A robot's side pod rocks on a shaft in two sealed bearings, 50 × 80 × 16 mm, and this part holds them in the hull's side. Measured inward from the hull's outer face, the bearings are centred at 6 and 76 mm with a 54 mm spacer between; the hull has a 92 mm hole through a 12 mm wall with six M6 threads on a 108 mm circle, two of them level with the axis, a cap on the same screws closes the outer end, a turning magnetic ring starts at 99 mm, on a 68 mm hub that reaches out to the inner bearing, and its read head needs two M3 threads on the inner end, 40.5 mm below the axis and 9 mm to each side. At worst a link pulls level with 5 kN at 107 mm inward while the wheel pushes up with 1.7 kN at 129 mm outward. Make 50 a year.

Both bearings share one 79.98 mm bore, open at the outer end, so they are machined in line and pressed in from one side with the spacer between. A shoulder with a 73 mm opening, which clears the hub by 2.5 mm all round, stops the inner one, and the cap closes the other end.

The flange, 124 mm across and 8 mm thick, lies on the hull's outer face, and a 91.9 mm body pilots in the hole. The body reaches 93 mm inward, 6 mm short of the turning ring. The end wall is 9 mm thick, so the M3 threads, 5.5 mm deep, stay blind.

Link and wheel together load the inner bearing with about 7.9 kN. Between the seats the body is waisted to 87 mm, leaving a 3.5 mm wall: 474 Nm on 18,400 mm³ is 26 MPa there. Round the bearings the wall stays 6 mm, to hold the press fit.

It is turned from 6061-T6 in two set-ups, drilled in a jig and anodised.

The model, in CadQuery:

```python
"""Pivot housing. z = 0 is the hull's outer face and z points outward, so what lies inward is negative; y is up."""

import cadquery as cq

CLEAR = {3: 3.4, 4: 4.5, 5: 5.5, 6: 6.6, 8: 9, 10: 11}  # clearance holes
FIT, PILOT_PLAY = 0.02, 0.1  # a seat or journal under or over size; a pilot's play in a routed hole
PIVOT_BEARING = (50, 80, 16)  # 6010
PIVOT_SEATS = (-84, -14)
PIVOT_END = -93
PIVOT_BODY_D = 92
PIVOT_FLANGE_D = 124
PIVOT_FLANGE_T = 8
PIVOT_WAIST = (87, -66, -16)  # across, from, to
PIVOT_SCREW_R = 54
READER_SCREWS = [(-9, -40.5), (9, -40.5)]

seat, body, flange = (PIVOT_BEARING[1] - FIT) / 2, (PIVOT_BODY_D - PILOT_PLAY) / 2, PIVOT_FLANGE_D / 2
waist, waist_start, waist_end = PIVOT_WAIST[0] / 2, PIVOT_WAIST[1], PIVOT_WAIST[2]

# Half the section: (radius, z)
profile = [
    (36.5, PIVOT_END + 0.5),
    (36.5 + 0.5, PIVOT_END),
    (body - 1, PIVOT_END),
    (body, PIVOT_END + 1),
    (body, waist_start),
    (waist, waist_start),
    (waist, waist_end),
    (body, waist_end),
    (body, 0),
    (flange, 0),
    (flange, PIVOT_FLANGE_T - 0.5),
    (flange - 0.5, PIVOT_FLANGE_T),
    (seat + 1, PIVOT_FLANGE_T),
    (seat, PIVOT_FLANGE_T - 1),
    (seat, PIVOT_SEATS[0]),
    (36.5, PIVOT_SEATS[0]),
]
housing = cq.Workplane("XZ").polyline(profile).close().revolve(360, (0, 0), (0, 1))

flange_holes = (
    cq.Workplane("XY")
    .polarArray(PIVOT_SCREW_R, 0, 360, 6)
    .circle(CLEAR[6] / 2)
    .extrude(PIVOT_FLANGE_T)
)
reader_holes = (
    cq.Workplane("XY", origin=(0, 0, PIVOT_END))
    .pushPoints(READER_SCREWS)
    .circle(3 / 2)
    .extrude(5.5)
)

result = housing.cut(flange_holes).cut(reader_holes)
```
